Behind the motor bay of an electric aircraft, a wall must keep cooling air and spray off the autopilot and brace the motor mount; it stands across the body between two keels whose inner faces are at x ±101 and between the inner skins, which are about 117 mm apart on the centreline and curve towards each other at the sides. Outside the keels the body is open past the wall, and behind the wall each keel has holes of 44, 48, 26 and 8 mm. Two 3 mm keels from the motor mount end in it at x ±36, z 30 above the thrust line, each with a tab 16 mm high and up to 30 N at 11 g, and a 25 g current sensor sits on its front with screws at x ±25, z 6. A 3 mm signal lead passes at x 0, z 40 and another at x 80, z 38; build 120 a year.

A flat wall with slots and holes suits laser-cut plywood, which is light, bonds well and needs no tool. Varnish keeps out the damp.

I make it 3 mm thick. Its outline follows both inner skins with a 0.1 mm bond line, so it closes the body between the keels and is bonded along its edges.

The motor keels' tabs pass through slots of 3.2 x 16.2 mm. At 30 N a tab's edge bears on 3 x 3 mm of wood, about 3.3 MPa, so nothing thicker is needed.

The current sensor gets two 3.4 mm holes for M3 screws with nuts behind. The leads pass through 8 mm holes, at x 0 and x 80. A 3 mm lead leaves 2.5 mm open all round, which I fill with silicone. I cut no matching hole at x -80, where no lead passes, and no lightening holes, because each would let air and spray through to the autopilot.

This wall alone cannot keep them out: air and spray can also pass outside the keels and come in through the keels' holes, of up to 48 mm. I therefore ask the body's designer for a wall of 10 mm closed-cell foam on each side, its front flush with this one's, from the keel's outer face at x ±104 to the leading edge, bonded to the keel and both inner skins and sealed round the leads that cross it.

The part in CadQuery (millimetres):

```python
"""Bulkhead, drawn flat: x across the body, y up from the thrust line (the brief's z), z forward from its rear face."""

import math
import cadquery as cq

UPPER, LOWER, RIGHT, LEFT = 1, -1, 1, -1
DEPTH_AT = (0.06, 0.25, 0.55, 0.85)  # shares of the chord at which a row gives its depths
ROWS = [  # inside of the skins: x; y and z of the leading and trailing edge; four depths below the chord; four heights above it
    (0, -32, 843, 0, -20, 36, 48, 47, 24, 39, 78, 92, 37),
    (30, -1, 840, 0, -20, 35, 47, 46, 24, 41, 77, 91, 37),
    (70, 42, 828, 1, -21, 31, 45, 42, 22, 40, 72, 88, 35),
    (130, 97, 801, 4, -21, 25, 38, 36, 19, 35, 65, 80, 31),
    (210, 150, 757, 7, -20, 19, 28, 28, 14, 29, 55, 66, 23),
    (300, 201, 736, 7, -18, 16, 21, 24, 10, 24, 45, 49, 14),
    (400, 256, 738, 6, -17, 14, 21, 22, 9, 21, 37, 33, 9),
    (500, 311, 749, 5, -16, 13, 21, 20, 9, 19, 33, 27, 7),
    (620, 376, 779, 4, -16, 12, 20, 19, 9, 17, 30, 24, 6),
    (1800, 1048, 1193, 4, 0, 3, 5, 4, 2, 5, 9, 7, 2),
]
CORE = 4
INNER_SKIN = 0.25
BOND = 0.1  # bond line
LINING = CORE + INNER_SKIN + 2 * BOND  # from the mould line to the inside of the sandwich
WEB = 3
TAB = 16
BULKHEAD_Y = 192
KEEL_X = 102.5
NOSE_KEEL_X = 36
CURRENT_SENSOR_LENGTH = 40
CURRENT_SENSOR_Z = 6  # on the bulkhead's face
EAR = 5


def row_slopes():
    """Slopes of a fair curve through the rows: level on the centre line, straight from the last row but one."""
    steps = [b[0] - a[0] for a, b in zip(ROWS, ROWS[1:])]
    rates = [[(v - u) / h for u, v in zip(a, b)] for a, b, h in zip(ROWS, ROWS[1:], steps)]
    slopes = [[1] + [0] * 12, *rates[1:], rates[-1]]
    for _ in range(30):
        for k in range(1, len(ROWS) - 2):
            a, b = steps[k - 1], steps[k]
            slopes[k] = [(3 * (b * p + a * q) - b * s - a * t) / (2 * (a + b)) for p, q, s, t in zip(rates[k - 1], rates[k], slopes[k - 1], slopes[k + 1])]
    return slopes


SLOPES = row_slopes()


def row(x):
    """The row at any x, without its x."""
    k = min(sum(r[0] <= abs(x) for r in ROWS), len(ROWS) - 1)
    h = ROWS[k][0] - ROWS[k - 1][0]
    t = (abs(x) - ROWS[k - 1][0]) / h
    ends = zip(ROWS[k - 1], ROWS[k], SLOPES[k - 1], SLOPES[k])
    return [(1 + 2 * t) * (1 - t) ** 2 * a + t * (1 - t) ** 2 * h * p + t * t * (3 - 2 * t) * b + t * t * (t - 1) * h * q for a, b, p, q in ends][1:]


def profile(x, s, side):
    """y and z on the section at x; s is the root of the share of the chord."""
    lead, trail, z0, z1, *depths = row(x)
    u = s * s
    depth = sum(d * s * (1 - u) / (math.sqrt(a) * (1 - a)) * math.prod((u - b) / (a - b) for b in DEPTH_AT if b != a) for a, d in zip(DEPTH_AT, depths[4:] if side == UPPER else depths[:4]))
    return lead + (trail - lead) * u, z0 + (z1 - z0) * u + side * depth


def normal(x, s, side):
    (ya, za), (yb, zb), (yc, zc), (yd, zd) = profile(x - 0.05, s, side), profile(x + 0.05, s, side), profile(x, s - 1e-4, side), profile(x, s + 1e-4, side)
    n = ((yb - ya) * (zd - zc) - (zb - za) * (yd - yc), -0.1 * (zd - zc), 0.1 * (yd - yc))
    return [side * v / math.hypot(*n) for v in n]


def s_at(x, y):
    lead, trail = row(x)[:2]
    return math.sqrt(min(max((y - lead) / (trail - lead), 1e-6), 1))


def height(x, y, side, out=0.0):
    s = s_at(x, y)
    return profile(x, s, side)[1] + (out / normal(x, s, side)[2] if out else 0)


def spaced(a, b, count):
    return [a + (b - a) * k / count for k in range(count + 1)]


LINED = LINING + BOND  # bonded to the inner skins


def web_edge(u, side):
    """The height of a web's edge, which clears the skin on both of its faces."""
    return side * min(side * height(u, BULKHEAD_Y + k * WEB / 2, side, -LINED) for k in (-1, 1))


TAB_Z_HIGH = 30

u0, u1 = WEB / 2 - KEEL_X, KEEL_X - WEB / 2
count = round((u1 - u0) / 14)
us = spaced(u0, u1, count)
lower = [(u, web_edge(u, LOWER)) for u in us]
upper = [(u, web_edge(u, UPPER)) for u in us[::-1]]

leads = [(0, 40), (80, 38)]  # for two leads, sealed with silicone
screws = [(way * (CURRENT_SENSOR_LENGTH / 2 + EAR), CURRENT_SENSOR_Z) for way in (-1, 1)]  # for the sensor's screws
windows = [(hand * NOSE_KEEL_X, TAB_Z_HIGH) for hand in (RIGHT, LEFT)]

result = (
    cq.Workplane("XY")
    .spline(lower, parameters=spaced(0, 1, count))
    .lineTo(*upper[0])
    .spline(upper[1:], parameters=spaced(0, 1, count), includeCurrent=True)
    .close()
    .pushPoints(windows)
    .rect(WEB + 0.2, TAB + 0.2)
    .pushPoints(leads)
    .circle(8 / 2)
    .pushPoints(screws)
    .circle(3.4 / 2)
    .extrude(WEB)
)
```
